Please design the front case of the geared drive that a running robot uses for hip yaw and shoulder swing. Datum: its mounting face, z = 0, output toward +z.

- Carrier: pilot bore 66 H7, 5 deep; eight M4 clearance holes on 86.5, first at 22.5°; a 95 bore round the drive.
- Inside: lip seal 48 × 62 × 4; a nut of 58 turning from z = −4 to −0.5; a crossed roller bearing 50 × 80 × 13, its front at z = −4; behind it a ring gear of 80, with four half-round ribs 4 wide, first at 22.5°.
- Motor shell: meets you at z = −22.3, with eight M3 threads on 86.5, first at 0°. It presses gear and bearing forward, and must come off for gear changes.

Loads: 94 N m of torque, 330 N m of tilt, 1.75 kN of thrust. Road dust and spray. 240 a year.

Tilt governs: 4 × 330 / (8 × 0.0865) puts 1.9 kN on the worst M4 screw. So the case is turned from 7075-T6, with M4 threads 8.4 deep.

Bearing and ring gear are both 80 across. One bore of 80.03, open at the back, takes both and keeps them on one axis. It ends at a lip at z = −4, against which the motor shell clamps them.

Four keyways hold the ring gear. Each takes about 94 / (4 × 0.04) = 590 N and cuts 2 into a 7 mm wall. They share their angles with the M4 holes, but lie deeper than those reach.

The M3 screws enter from the front. Their heads sink 3.3 deep, below the mounting face and 0.7 short of the bearing's bore. A 3 mm pilot ring of 65.96 centres the drive and holds the seal. Anodising, masked at the seats, protects it from spray.

The part in FreeCAD (millimetres):

```python
"""Medium housing."""

import FreeCAD as App
import Part
from FreeCAD import Vector
import math

SLIP = 0.04
LEAD_IN = 0.4
SEAT_PLAY = 0.03
PITCH = {2: 0.4, 2.5: 0.45, 3: 0.5, 4: 0.7, 5: 0.8, 6: 1, 8: 1.25}
CLEAR = {2: 2.4, 2.5: 2.9, 3: 3.4, 4: 4.5, 5: 5.5, 6: 6.6, 8: 9}
CAP_HEAD = {2: 3.8, 2.5: 4.5, 3: 5.5, 4: 7, 5: 8.5, 6: 10, 8: 13}  # ISO 4762
PILOT_HEIGHT = 3
LIP = 4
SEAL_WIDTH = 4
NIP_ROOM = 0.3

outside, wall, pilot, seal, nut = 94, 5, 66, 62, 58
roller = (50, 80, 13)
ring, key = 80, 4
mount_screw, mount_count, mount_circle, mount_length = 4, 8, 86.5, 12
tie_screw, tie_count, tie_length = 3, 8, 25

z_gears = -LIP - roller[2]
tie_sunk = tie_screw + 0.3
z_split = 2 * tie_screw - tie_sunk - tie_length
mount_angles = [(k + 0.5) * 360 / mount_count for k in range(mount_count)]
tie_angles = range(0, 360, 360 // tie_count)
Z = Vector(0, 0, 1)


def half_section(profile):
    """A face in XZ from (diameter, z). A third number chamfers that corner."""
    corners = [Vector(p[0] / 2, 0, p[1]) for p in profile]
    points = []
    for k, here in enumerate(corners):
        if len(profile[k]) > 2:
            for other in (corners[k - 1], corners[(k + 1) % len(corners)]):
                points.append(here + (other - here).normalize() * profile[k][2])
        else:
            points.append(here)
    return Part.Face(Part.makePolygon(points + points[:1]))


def turned(profile):
    """Revolves a profile of (diameter, z) about z."""
    return Part.makeSolid(half_section(profile).revolve(Vector(0, 0, 0), Z, 360))


def circle_of(shape, diameter, angles):
    """Copies of a shape round a circle about z."""
    first = shape.translated(Vector(diameter / 2, 0, 0))
    return [first.rotated(Vector(0, 0, 0), Z, a) for a in angles]


race, relief, step, c = roller[1], 0.5 - LIP, z_gears + NIP_ROOM, LEAD_IN
housing = turned([
    (seal, PILOT_HEIGHT, c), (pilot - SLIP, PILOT_HEIGHT, c), (pilot - SLIP, 0),
    (outside, 0, c), (outside, z_split, c), (ring + SEAT_PLAY, z_split, c),
    (race + SEAT_PLAY, -LIP), (race - 4, -LIP), (race - 4, relief), (nut + 0.8, relief),
    (nut + 0.8, PILOT_HEIGHT - SEAL_WIDTH), (seal, PILOT_HEIGHT - SEAL_WIDTH)])

# Four half-round ribs clock the ring gear and take its torque.
r = key / 2
a, b = Vector(0, -r, z_split), Vector(0, r, z_split)
back = Vector(-r, 0, 0)
key_slot = Part.Face(Part.Wire([
    Part.LineSegment(a + back, a).toShape(),
    Part.Arc(a, Vector(r, 0, z_split), b).toShape(),
    Part.LineSegment(b, b + back).toShape(),
    Part.LineSegment(b + back, a + back).toShape()])).extrude(Vector(0, 0, step - z_split))
ring_keys = circle_of(key_slot, ring, mount_angles[::2])

# Tapped mounting holes
depth = mount_length - wall + 2 * PITCH[mount_screw]
core, deeper = mount_screw - PITCH[mount_screw], depth + 2 * PITCH[mount_screw]
tapped = turned([
    (0, 0), (mount_screw, 0), (mount_screw, -depth), (core, -depth), (core, -deeper),
    (0, -deeper - core / 2 / math.tan(math.radians(59)))])
mount_holes = circle_of(tapped, mount_circle, mount_angles)

# Counterbored tie screw holes
head, clear = CAP_HEAD[tie_screw] + 0.5, CLEAR[tie_screw]
tie_hole = turned([
    (0, 0), (head, 0), (head, -tie_sunk), (clear, -tie_sunk),
    (clear, z_split + 0.2), (clear + 0.4, z_split), (0, z_split)])
tie_holes = circle_of(tie_hole, mount_circle, tie_angles)

result = housing.cut(ring_keys + mount_holes + tie_holes)
Part.show(result)
```
